- Guides a servo's lead from a robot's hand, round the outside of its body, to a slip ring on the shoulder axis, and turns that ring with the arm.
- Datum: the shoulder axis; x across the arm, y toward the hand, "out" from the arm's inner face.
- At the hand: a 3.4 mm hole at (24, 174) through a 4 mm acrylic plate, whose outer face is 4 mm out, and an M3 threaded insert right behind the plate.
- At the ring: a crank with a 1.7 mm hole, 6 mm from the axis at -45°, from 118 to 123 mm out.
- The body makes full turns relative to the arm. It fills a radius of 113 mm from 11 to 55 mm out, 96 mm to 64 mm out, and cables fill 60 mm to 95 mm out.
- Hands will knock it; it must return to shape.
- Four a year.

Since the body turns fully past the arm, the lead needs a path that clears it at every angle and keeps its shape. A 1.5 mm wire of 301 spring steel, sleeved together with the lead, does both: it fits the crank's 1.7 mm hole and springs back when pushed.

From the hand the wire slants outward past the body's widest edge, at 113 mm radius, with about 13 mm to spare. It crosses in beyond the ring at 129 mm out, then turns back into the crank. The long bends have radii of 100, 80 and 30 mm; the tight ones near the ends have 10 and 4 mm.

At the hand the wire ends in an open eye for an M3 screw, clamped between large washers. The eye's inside radius is 2.25 mm, 1.5 times the wire, because hard-drawn wire may crack if bent tighter. Bending starts at the eye, and four pieces a year need no special tool.

The model, in build123d:

```python
"""Lead bow. A spring wire that is sleeved together with the servo lead. It keeps the lead's curve at every angle of the arm, clear of the body and its cables.

The origin is on the shoulder axis, in the plane of the arm's inner face. z runs inward from there, so that "out" is -z
"""

import math
from build123d import *

LARGE_WASHER = (3.2, 9, 0.8)  # ISO 7093 M3
THIN = 4
ARM_T = 6
DISC_T = 4
MOTOR_L = 45
ARM_Y = 57
HUB_T = 18.5
MOTOR_Y = ARM_Y + ARM_T + DISC_T
CHEEK_Y = MOTOR_Y + MOTOR_L
HUB_FACE = CHEEK_Y + HUB_T
RING_L = 22
RING_PROUD = 0.5
RING_STUB_L = 5
HOLDER_LEG_H = 20
HOLDER_SEAT = 2
CRANK_R = 6
CRANK_AT = -45
BOW_D, BOW_SCREW, BOW_EYE_R, BOW_EYE_TURN, BOW_TAIL, BOW_LEAVES, BOW_FLAT, BOW_OVER = 1.5, (24, 174), 3, 185, 3, -72, 10, 6
RING_Y = HUB_FACE + HOLDER_LEG_H + HOLDER_SEAT
DRIVER_Y = RING_Y + RING_L + RING_PROUD
BOW_Z, BOW_OUT = -THIN - LARGE_WASHER[2] - BOW_D / 2, ARM_Y - DRIVER_Y - RING_STUB_L - BOW_OVER
BOW_CORNERS = [((42, 136, -44), 100), ((68, 72, -98), 80), ((50, -6, -125), 30), ((22, -22, BOW_OUT), 10)]  # in the arm's frame, each with its radius
BOW_END_R = 4


def polar(radius, degrees, centre=(0, 0)):
    return (centre[0] + radius * math.cos(math.radians(degrees)), centre[1] + radius * math.sin(math.radians(degrees)))


def bow_path():
    """Straights and arcs in turn, in the arm's frame: from the eye on the hand, round the outside of the body, into the slip ring's crank."""
    eye = [Vector(*polar(BOW_EYE_R, BOW_LEAVES + 90 + turn, BOW_SCREW), BOW_Z) for turn in (BOW_EYE_TURN, BOW_EYE_TURN / 2, 0)]
    crank = polar(CRANK_R, CRANK_AT)
    corners = [(eye[2] + Vector(polar(BOW_FLAT, BOW_LEAVES)), BOW_END_R), *[(Vector(at), r) for at, r in BOW_CORNERS], (Vector(*crank, BOW_OUT), BOW_END_R)]
    end = Vector(*crank, ARM_Y - DRIVER_Y)
    with BuildLine():
        path = [Line(eye[0] - Vector(polar(BOW_TAIL, BOW_LEAVES + BOW_EYE_TURN)), eye[0]), ThreePointArc(*eye)]
        for (corner, radius), after in zip(corners, [at for at, _ in corners[1:]] + [end]):
            comes, goes = (corner - path[-1] @ 1).normalized(), (after - corner).normalized()
            reach = radius * math.tan(math.radians(comes.get_angle(goes)) / 2)
            path += [Line(path[-1] @ 1, corner - comes * reach), TangentArc(corner - comes * reach, corner + goes * reach, tangent=comes)]
        path.append(Line(path[-1] @ 1, end))
    return path


path = bow_path()
with BuildPart() as bow:
    with BuildSketch(Plane(path[0] @ 0, z_dir=path[0] % 0)):
        Circle(BOW_D / 2)
    sweep(path=Wire([part.edge() for part in path]))

result = bow.part
```
